- Closes the hatch over an outdoor drone's circuit boards against drizzle and rotor wash; comes off when the boards are serviced.
- Datum: the hatch's centre on the deck's upper face; x across, y aft, mm.
- The hatch is 112 x 102.
- Four M4 posts stand 3 above the deck at (±65, ±42); their threads run right through it.
- A foam frame, 120 x 110 outside, 4 wide and 5 thick, is bonded under the cover and must be squeezed to 3.
- Another cover ends at y -57, and a hood begins at y 57.
- Loads: the foam's push and air pressure only.
- Quantity: 40 a year.

The posts set the height and the foam does the sealing, so a flat plate is enough. I cut it by laser from 1.5 mm 6061-T6 and anodise it. It weighs 142 x 112 x 1.5 mm x 2.7 g/cm³ = 64 g.

At 142 x 112 mm it covers the whole foam frame, and fits the 114 mm between its neighbours with 1 mm free at each end. Across, it reaches 6 mm past the screw centres, which leaves 3.75 mm of metal outside each hole. Corners have an 8 mm radius.

The four 4.5 mm holes lie outside the foam, so water that creeps past a screw and under the cover stays outside the seal. The posts are open below, though, and water that follows a thread drips into the frame: grease the threads of the four screws whenever they go in. Tightened onto the posts, the cover squeezes the foam by 2 of its 5 mm however hard the screws are turned.

CAD program (OpenSCAD, mm):

```openscad
// Board cover. Both boards come out under it.
// The origin is in the middle of its underside, 3 above the deck.

$fn = 96;

CLEAR_4 = 4.5;  // clearance hole
COVER_T = 1.5;
BOARD_COVER = [142, 112];
BOARD_COVER_SCREWS = [for (x = [-65, 65], y = [-42, 42]) [x, y]];

module holes(points, diameter) {
    for (p = points)
        translate(p)
            circle(d = diameter);
}

module cover(size, screws) {
    difference() {
        offset(r = 8)
            square([size[0] - 2 * 8, size[1] - 2 * 8], center = true);
        holes(screws, CLEAR_4);
    }
}

linear_extrude(height = COVER_T)
    cover(BOARD_COVER, BOARD_COVER_SCREWS);
```
